- Function: negative rail of an outboard regulator. It gathers nine semiconductor leads, passes up to 45 A rms between their lanes and takes 40 A to the battery plug.
- Datum: middle of the power stage, x toward the stator plug, z from the cooled floor's film. Packages sit in lanes at y = -11.5, 0 and 11.5.
- Leads, 0.8 x 0.5 mm, rising to z = 8.2 for soldering: in each lane at x = 11.5, 2.54 mm either side of the middle, and at x = 16.5, 2.54 mm toward +y.
- Keep clear of control leads at x = 20.5, package tops at z = 5.7 and a circuit board at z = 9.
- Support: plastic posts ending at z = 6.2, at (14, ±11.5) and (-39.5, -11.5).
- Battery blade: tail 8.5 mm wide at y = -11, flat face at x = -46.1, z = 8 to 14.3.
- The circuit board takes 0.1 A through a 2.7 mm hole at (6, 0), up to z = 10.6.
- 20,000 a year.

The floor below is full of packages, so the rail bridges them. It rests on the posts, 0.5 mm above the package tops, and its 1.2 mm thickness leaves 1.6 mm to the board.

A plate 10 x 33.5 mm crosses the three lanes. Nine holes of 1.3 mm let the leads through with room for solder. Where two holes line up, (10 - 2 × 1.3) × 1.2 = 8.9 mm² remains, so even a full 45 A from the far lane is 5.1 A/mm². The plate's edge at x = 19 stays more than 1 mm from the control leads.

From there a strap 10.5 mm wide runs 55 mm back over the packages and turns up against the battery blade. At 12.6 mm² it loses about 0.1 W at 40 A, which is why plain copper suits a part with no cooled floor under it. A 2 mm finger rises into the board.

Everything comes from one stamped, tinned blank.

The part in build123d (millimetres):

```python
"""Bus link. The negative rail: it takes the leads of lower diodes and thyristors, and passes over the diodes to the battery end."""

from functools import cache
from build123d import *

LENGTH = 109
SEAT_Z = 17.5
TAB_T = 0.8
RISER_X = -8
TIPS_Z = 3
SHEET_T = 0.25
LANE, BAR_W, BAR_T, BAR_R = 11.5, 10.5, 1.2, 0.6  # one lane for each phase
LANES, BAR_SPAN = (-LANE, 0, LANE), 2 * LANE + BAR_W
LINK_XS = (9, 19)
LINK_Z = 6.2
FINGER_W = 2
FINGER_OUT = 3
LOWER_X = 8.5
THYRISTOR_X = 23.5
LEAD_Y = 2.54
LEAD_HOLE_D = 1.3
KNEE, REACH, PROUD = 3, 7, 0.8  # where the leads bend or end, and how far they stand through their holes
ANODES = [(LOWER_X + KNEE, y + side * LEAD_Y) for y in LANES for side in (-1, 1)]
CATHODES = [(THYRISTOR_X - REACH, y + LEAD_Y) for y in LANES]
CONTROL_Z = 9
CONTROL_T = 1.6
UPRIGHT_X, UPRIGHT_Z = LENGTH / 2 + RISER_X - (TAB_T + BAR_T) / 2, SEAT_Z - SHEET_T - TIPS_Z
BOARD_TIP_Z = CONTROL_Z + CONTROL_T + PROUD


def oblong(x0, x1, width, radius=0):
    """A face from x0 to x1, centred on the x axis."""
    with BuildSketch() as sketch:
        with Locations(((x0 + x1) / 2, 0)):
            Rectangle(x1 - x0, width)
        if radius:
            fillet(sketch.vertices(), radius)
    return sketch.face()


def crank(points, thickness, width):
    """A strip bent along points (x, z), with inner radii of one thickness."""
    with BuildPart() as strip:
        with BuildLine(Plane.XZ):
            FilletPolyline(points, radius=1.5 * thickness)
        with BuildSketch(Plane.YZ.offset(points[0][0])):
            with Locations((0, points[0][1])):
                Rectangle(width, thickness)
        sweep()
    return strip.part


@cache
def cross_bar(xs, z, lane):
    """A plate across the lanes, with a strap along one of them to a battery blade, and a finger to the control board."""
    (back, front), middle = xs, z + BAR_T / 2
    root, finger = back - BAR_T, back - FINGER_OUT
    with BuildPart() as bar:
        with BuildSketch(Plane.XY.offset(z)) as plan:
            add([oblong(back, front, BAR_SPAN), oblong(root, front, FINGER_W), Pos(0, lane) * oblong(root, front, BAR_W)])
            fillet(plan.vertices().group_by(Axis.X)[1], BAR_R)
        extrude(amount=BAR_T)
        add(crank([(front, middle), (finger, middle), (finger, BOARD_TIP_Z)], BAR_T, FINGER_W))
        fillet(bar.edges().group_by(Axis.Z)[-1].filter_by(Axis.X), BAR_R)
        add(Pos(0, lane) * crank([(root, middle), (-UPRIGHT_X, middle), (-UPRIGHT_X, UPRIGHT_Z)], BAR_T, BAR_W))
    return bar.part


with BuildPart() as link:
    add(cross_bar(LINK_XS, LINK_Z, -LANE))
    with Locations(ANODES + CATHODES):
        Hole(LEAD_HOLE_D / 2)

result = link.part
```
